- Holds the long side of a trolley's removable lower skirt, which is 2 mm sheet.
- Heights are from the floor, depths from the skirt's inner face.
- Above: a welded steel side rail, underside at 315 mm, outer face at depth 0. A fixed steel band lies on the same plane from 264 mm up.
- The skirt takes one M5 x 8 button screw at 120 mm, and slides off lengthwise, so nothing may stand out past depth 0.
- Behind it a caster sweeps a 62 mm radius about an upright axis, 56 mm to the side of the screw and 62 mm deep.
- On one of the trolley's two sides a fixed 40 mm steel post, with the cross tube that it stands on, fills the height from 118 mm to the rail. It begins 11 mm to the side of the screw, away from the caster, and 3 mm deep.
- Load: a knee pushes in with 100 N at the screw.
- Damp greenhouse air. 100 a year.

The skirt's screw is 195 mm below the side rail, and only one side of the trolley has a post close by, so something must reach down to it and stay flat on the outside. A straight strip does that: 210 x 20 x 6 mm, laser-cut from S235, which welds to rail and band and is coated with them. Its top butts against the rail, and its outer face lies on the band.

Below the band 144 mm hang free. 100 N there gives 14.4 N m, and 20 x 6 mm has a section modulus of 120 mm³, so 120 MPa. At 3 mm thick it would be 480 MPa, and the strip would stay bent.

The 6 mm also takes the thread directly. An M5 x 8 screw through 2 mm of skirt just fills it, and no nut is needed behind. The strip ends 15 mm below the screw. At 20 mm wide and 6 deep, it stays about 10 mm clear of the caster's sweep. Beside the post only 1 mm is left, so there the strip is welded to the band along its other edge.

The part in OpenSCAD (millimetres):

```openscad
// Skirt stay. About the skirt's side screw; it hangs from the side rail.

$fn = 96;

DECK_Z = 365;
DECK_T = 10;
SKIRT_SIDE_SCREW = [369, 120];
SKIRT_STAY = [20, 6];
TUBE = 40;
FRAME_TOP = DECK_Z - DECK_T;

width = SKIRT_STAY[0];
t = SKIRT_STAY[1];
eps = 0.01;

module block(x, y, z) {
    translate([min(x), min(y), min(z)])
        cube([abs(x[1] - x[0]), abs(y[1] - y[0]), abs(z[1] - z[0])]);
}

difference() {
    block([-width / 2, width / 2], [-15, FRAME_TOP - TUBE - SKIRT_SIDE_SCREW[1]], [-t, 0]);
    translate([0, 0, -t - eps])
        cylinder(d = 5, h = t + 2 * eps);
}
```
